- Rear half of a small tilting camera's case on a toy drone. Origin on the tilt axis, mid-plane; +y backward, z up, millimetres.
- Front half: meets it in the plane y 0, 23 wide and 16.4 high, with bosses for 1.4 screws at (7.2, z 4) and (−7.2, z −4).
- Pivot pins: 5.0 across, from both sides. Rubber rings round them press on the case at x ±12.1.
- Fixed bridge above: underside z 8.3, from y −4 to 4. The case turns 90° nose-down beneath it and must stop there against 0.05 N m.
- Camera module: back face at y −4, with a foam pad 7 square and 3 thick behind it that needs a light squeeze.
- The module's 0.6 lead already has its plug on, and leaves downward near x 4.9.
- Quantity: 200,000 a year.

What shapes this half is that it has to swing under the bridge. Its outside is therefore turned about the tilt axis at 8.1 mm radius, which leaves 0.2 mm of clearance at every angle while the case is centred on its pins. The 5.0 mm pins have 0.1 mm of play all round in their 5.2 mm holes, so a case that is pushed upward still clears the bridge by 0.1 mm. At 8.2 mm radius, to match a front half 16.4 mm high, that play could use up all the clearance, and the case could rub on the bridge. The front half's designer is therefore asked to bring that half down from 16.4 to 16.2 mm high, with its wall still 1.0 mm. Left at 16.4 mm, the front half would stand 0.1 mm proud at the seam, and its upper edge could still rub while the camera looks ahead. It is moulded in ABS with a 1.0 mm wall, parted through the axis, so each half forms half of the pivot holes and collars.

A lug under the back swings up and meets the bridge's rear edge at 90°. The contact is about 9 mm from the axis, so 0.05 N m is only about 5.6 N there.

A hollow post inside ends at y −1.75 and squeezes the foam from 3 to 2.25 mm, which holds the module without a screw. The lead lies in a 3 mm notch that is open toward the front half, since its plug couldn't be threaded through a hole. Two screws from behind sit in counterbores.

CAD program (FreeCAD, mm):

```python
"""Camera back."""

import math
import FreeCAD as App
import Part
from FreeCAD import Vector

SIDES = (1, -1)  # left, right
WALL = 0.9
PIN_DRAFT = 0.6
SHUT_OFF = 3.5
FAR = 120  # reach of a cut that goes right through
CLEARANCE = 1.6
COUNTERBORE = 3.0
BOSS = 3.2
POST = 5.0
CASE = (23, 16.2)  # width, height: it clears the bridge by 0.1 even when the play on its pins lets it rise
CASE_ROUND = 3.8
CASE_WALL = 1.0
COLLAR = (6.2, 12.1)
LEAD_NOTCH = (4.9, 3, -5)  # in the back half, open toward the front half, so that the lead is laid in: x, width, top
CASE_SCREWS, CASE_SEAT = [(7.2, 4), (-7.2, -4)], 2
MODULE_TO = 4
TRUNNION = 5
BRIDGE = (4, 8.3)
FOAM = (7, 3)


def tan(angle):
    return math.tan(math.radians(angle))


def outline(corners):
    """A closed wire through corners (x, y, z) or (x, y, z, radius)."""
    points, arcs = [Vector(*c[:3]) for c in corners], []
    for k, corner in enumerate(corners):
        tip = points[k]
        if len(corner) == 3:
            arcs.append([tip])
            continue
        before = (tip - points[k - 1]).normalize()
        after = (points[(k + 1) % len(points)] - tip).normalize()
        turn, radius = before.getAngle(after), corner[3]
        run, rise = radius * math.tan(turn / 2), radius * (1 / math.cos(turn / 2) - 1)
        inward = (after - before).normalize()
        arcs.append([tip - before * run, tip + inward * rise, tip + after * run])
    edges = []
    for arc, following in zip(arcs, [*arcs[1:], arcs[0]]):
        if len(arc) == 3:
            edges.append(Part.Arc(*arc).toShape())
        edges.append(Part.makeLine(arc[-1], following[0]))
    return Part.Wire(edges)


def pin(d, root, tip, draft=PIN_DRAFT, at=(0, 0)):
    """A drafted boss or core pin along y, d across at its tip; at is its x and z."""
    length = abs(tip - root)
    start, direction = Vector(at[0], root, at[1]), Vector(0, tip - root, 0)
    if draft:
        return Part.makeCone(d / 2 + length * tan(draft), d / 2, length, start, direction)
    return Part.makeCylinder(d / 2, length, start, direction)


def trunnion_hole(d=TRUNNION):
    return Part.makeCylinder((d + 0.2) / 2, 2 * FAR, Vector(-FAR, 0, 0), Vector(1, 0, 0))


def lead_notch():
    x, wide, top = LEAD_NOTCH
    sections = []
    for y in (-1, 9):
        inset = -0.2 + (y + 1) * tan(SHUT_OFF)
        x0, x1 = x - wide / 2 + inset, x + wide / 2 - inset
        z0, z1 = top - 6 + inset, top - inset
        radius = 0.8 - inset
        sections.append(outline([(x1, y, z0, radius), (x1, y, z1, radius), (x0, y, z1, radius), (x0, y, z0, radius)]))
    return Part.makeLoft(sections, True, True)


def case_collars():
    """Half of the thrust collar on each side, on the front half."""
    profile = [(CASE[0] / 2 - 0.7, 0), (COLLAR[1], 0), (COLLAR[1], TRUNNION / 2 + 1.2), (COLLAR[1] - 0.1, COLLAR[0] - 0.3), (CASE[0] / 2 - 0.7, COLLAR[0])]
    return [Part.Face(outline([(side * x, 0, z) for x, z in profile])).revolve(Vector(0, 0, 0), Vector(1, 0, 0), 180) for side in SIDES]


def case_back_form(wall=0):
    half, high = CASE[0] / 2 - wall, CASE[1] / 2 - wall
    profile = [(half + 0.08, 0, 0), (half - 0.1, 0, high, CASE_ROUND - wall), (-half + 0.1, 0, high, CASE_ROUND - wall), (-half - 0.08, 0, 0)]
    return Part.Face(outline(profile)).revolve(Vector(0, 0, 0), Vector(-1, 0, 0), 180)


def case_lug():
    """Meets the yoke's bridge when the camera looks straight down."""
    profile = [(6.4, -BRIDGE[0]), (9.5, -BRIDGE[0]), (9.3, -BRIDGE[0] - 1.3), (5.4, -BRIDGE[0] - 1.4)]
    return Part.Face(outline([(-2.5, y, z) for y, z in profile])).extrude(Vector(5, 0, 0))


posts = []
for screw in CASE_SCREWS:
    posts += [pin(POST, 9, CASE_SEAT - CASE_WALL, at=screw), pin(BOSS + 0.4, CASE_SEAT, 0, at=screw)]
inside = pin(5.4, 9, FOAM[1] * 0.75 - MODULE_TO)  # presses the foam on the module
inside = inside.fuse(posts).removeSplitter()
inside = inside.cut(pin(3.4, -3, 6.6))
inside = inside.cut(Part.makeBox(30, 12, 20, Vector(-15, 0.5, -10)).cut(case_back_form(WALL / 2)))

collars = [collar.mirror(Vector(0, 0, 0), Vector(0, 1, 0)) for collar in case_collars()]
case = case_back_form().fuse([case_lug(), *collars]).removeSplitter()
for tool in (case_back_form(CASE_WALL), trunnion_hole(), lead_notch()):
    case = case.cut(tool)
case = case.fuse(inside).removeSplitter()
for screw in CASE_SCREWS:
    case = case.cut(pin(COUNTERBORE, 10, CASE_SEAT, at=screw))
    case = case.cut(pin(CLEARANCE, CASE_SEAT, -1, 0, screw))

result = case.removeSplitter()
Part.show(result)
```
